An air-driven therapy glove holds the middle finger in a two-part stall; design the part over the finger's back. Take the mouth as X = 0, with X toward the tip and Z = 0 on the side seams there. The lower part meets yours edge to edge on a plane that rises 6 mm over the 64 mm to the tip. The knuckle cloth joins at X = -12, Z = 9. The finger is 18 mm wide at the mouth and 16 at X = 50, with its back at Z = 8 and 9.5. Behind the mouth, keep within 10 mm of the centre line, clear of the finger webs. Two anchors are sewn on at X = 0.5 and 39.6, each with stitch rows 8 mm long and 6.3 mm either side of centre. Air pushes them apart with 23 N, and vacuum draws them toward the hand. Expect sweat, and 10,000 a year.

The piece must follow a finger, bend with it and carry 23 N along its back. I use 2 mm knit-faced neoprene, die-cut flat and set over half a finger form.

The rear anchor straddles the mouth. If the cloth ended there, a seam would run through its stitches. So the back runs on in a tongue to the knuckle cloth, which puts that seam 8.5 mm behind the first stitch. The tongue is 17 mm wide: it clears the webs and leaves 2.2 mm of cloth outside each stitch row. It carries at most 23 / 17 = 1.4 N per mm of width.

From the mouth on, the panel widens to 22 mm outside and reaches down to the side seams. Its edges are cut to butt, so no lap presses on the finger. The front closes in a dome, and the fingertip stops the stall when vacuum draws it back.

The part in CadQuery (millimetres):

```python
"""Middle stall: the panel over the finger's back. Its mouth lies at X = 61 here, which is the brief's X = 0; Y and Z are as in the brief."""

import math
import cadquery as cq

CLOTH = 2  # faced neoprene and loop fabric
BACK = 10  # a digit's back above the line of its side seams
ROOT = 61  # X of a stall's mouth, from its digit's origin
STALL = ([(45, -11, 11, -19, 10, 0), (71, -11, 11, -18.5, 10, 0), (89, -11, 11, -14.5, 10, 2), (100, -10.5, 10.5, -11, 10, 3.5), (111, -10, 10, -7, 11.5, 5)], (125, 0, 6))
FULL = (3.2, 2.3)  # how full a stall's back and palm side are; 2 is an ellipse
DOME = (0.93, 0.8, 0.6, 0.38, 0.14)  # how a stall narrows to its tip
CROSS = 49  # X of the cross seam, where the knuckle cloth joins a stall's back
BRIDGE = 8.5  # a finger stall's back runs on past its mouth to that seam, in a tongue of this half width
EVEN = [k / 24 for k in range(25)]
PAST = 75  # just past the stall's outline


def oval(x, y0, y1, z0, z1, mid):
    """Points round a section across X, from the palm side over -Y; marks are fractions of a turn."""
    points = []
    for mark in EVEN[:-1]:
        across, up = -math.sin(2 * math.pi * mark), -math.cos(2 * math.pi * mark)
        n = FULL[up < 0]
        r = (abs(across) ** n + abs(up) ** n) ** (-1 / n)
        points.append((x, (y0 + y1 + (y1 - y0) * r * across) / 2, mid + r * up * (z1 - mid if up > 0 else mid - z0)))
    return points


def eased(rings, count):
    """Sections at even steps, on curves that pass through the given ones and never overshoot them."""
    rows = [[v for p in ring for v in p] for ring in rings]
    steps = [math.dist(a, b) for a, b in zip(rows, rows[1:])]
    rates = [[(v - u) / h for u, v in zip(a, b)] for a, b, h in zip(rows, rows[1:], steps)]
    slopes = [rates[0], *([2 * p * q / (p + q) if p * q > 0 else 0 for p, q in zip(a, b)] for a, b in zip(rates, rates[1:])), rates[-1]]
    out = []
    for i in range(count):
        s, k = i * sum(steps) / (count - 1), 0
        while k < len(steps) - 1 and s > steps[k]:
            s, k = s - steps[k], k + 1
        t, h = s / steps[k], steps[k]
        r = [
            (1 + 2 * t) * (1 - t) ** 2 * a + t * (1 - t) ** 2 * h * p + t * t * (3 - 2 * t) * b + t * t * (t - 1) * h * q
            for a, b, p, q in zip(rows[k], rows[k + 1], slopes[k], slopes[k + 1])
        ]
        out.append([cq.Vector(*r[j : j + 3]) for j in range(0, len(r), 3)])
    return out


def skin(rings):
    """A solid through those sections."""
    lines = [cq.Edge.makeSpline(ring, periodic=True, parameters=EVEN) for ring in rings]
    return cq.Solid.makeLoft([cq.Wire.assembleEdges([line]) for line in lines])


# The sections of the stall
rows, (tip, y, z) = STALL
x, *last = rows[-1]
dome = [(x + (tip - x) * math.sqrt(1 - f * f), *(c + (v - c) * f for v, c in zip(last, (y, y, z, z, z)))) for f in DOME]
rings = eased([oval(*row) for row in rows + dome], 26)

# The glove's outside, and the same form a cloth's thickness under it
outer = skin(rings)
outside = max(outer.Faces(), key=lambda face: face.Area())
inner = [[p - outside.normalAt(p).normalized() * CLOTH for p in ring] for ring in rings]
for k in (0, -1):  # the ends stay flat
    middle = sum(p.x for p in inner[k]) / len(inner[k])
    inner[k] = [cq.Vector(middle, p.y, p.z) for p in inner[k]]

# The plane in which the stall's two panels meet, from its mouth to its tip; the mouth stands square to it
start = cq.Vector(ROOT, 0, rows[0][-1])
along = cq.Vector(tip, 0, z) - start
seam = cq.Plane(origin=start, xDir=along, normal=along.cross(cq.Vector(0, 1, 0)))
cross = seam.toLocalCoords(cq.Vector(CROSS, 0, BACK - CLOTH / 2)).x

# The back panel's outline: the tongue from the cross seam to the mouth, then the full width
panel = (
    cq.Workplane(seam)
    .polyline([
        (cross, -BRIDGE), (0, -BRIDGE), (0, -PAST), (PAST, -PAST),
        (PAST, PAST), (0, PAST), (0, BRIDGE), (cross, BRIDGE),
    ])
    .close()
    .extrude(PAST)
)

result = cq.Workplane(obj=outer).intersect(panel).cut(cq.Workplane(obj=skin(inner)))
```
